A polyurethane cover strip, 13 wide and 1.2 thick, runs along the top of a linear axis, turns at the end and returns underneath. The part to design leads it round that turn. From the profile's underside, the strip's middle lies at 36 on top and at 3.5 below. The turn happens in a pocket of the end block that is 16 wide and 18 deep, beyond the profile's end face. Inside the profile, at the same place, there is an opening from height 17.5 to 33, between the rail and the cover. The strip slides over the guide at up to 500 mm/s, dry, with some dust, and its pull presses the guide toward the profile. No screw can be reached there. We make 800 a year.

Half the distance between the two runs is 16.25. Less half the strip's thickness, the guide becomes a half round of radius 15.65, and the strip leaves it level with both runs.

Acetal slides well without grease. The shape is one flat outline, so it is laser cut from sheet 14 thick: 1 more than the strip's width, and 2 less than the pocket's.

With no screw, the guide must hold itself. Its flat side rests on the profile's end face, and the strip's pull keeps it there. A tongue 2.5 long reaches into the opening between rail and cover and stops it from turning or shifting up and down. The tongue is 14.8 high in an opening of 15.5, since a laser-cut edge and an extruded opening both vary; 0.35 a side covers that.

The part in CadQuery (millimetres):

```python
"""Z strip guide. The origin is the middle of the turn, on the profile's end face and 19.75 above its underside; x points away from the profile, y up, and z across from one flank."""

import cadquery as cq

LIP = 2  # over and under a strip's groove; the groove is as high and as deep
STRIP_THICK, STRIP_SUNK, STRIP_TONGUE = 1.2, 3, 2.5  # sunk: its middle below the profile's top; tongue: of its guide
CUT_PLAY = 0.35  # a side, between a laser-cut piece and an extrusion

top = 39
slot = 10
chamber = (2, 5)
seat = 9.5
rail_high = 8

strip_z = top - STRIP_SUNK
turn_r = (strip_z - sum(chamber) / 2) / 2
turn_z = strip_z - turn_r
guide_wide = slot + 4

radius = turn_r - STRIP_THICK / 2
tongue_low = seat + rail_high + CUT_PLAY - turn_z
tongue_high = top - 3 * LIP - CUT_PLAY - turn_z

result = (
    cq.Workplane("XY")
    .moveTo(0, -radius)
    .threePointArc((radius, 0), (0, radius))
    .lineTo(0, tongue_high)
    .lineTo(-STRIP_TONGUE, tongue_high)
    .lineTo(-STRIP_TONGUE, tongue_low)
    .lineTo(0, tongue_low)
    .close()
    .extrude(guide_wide)
)
```
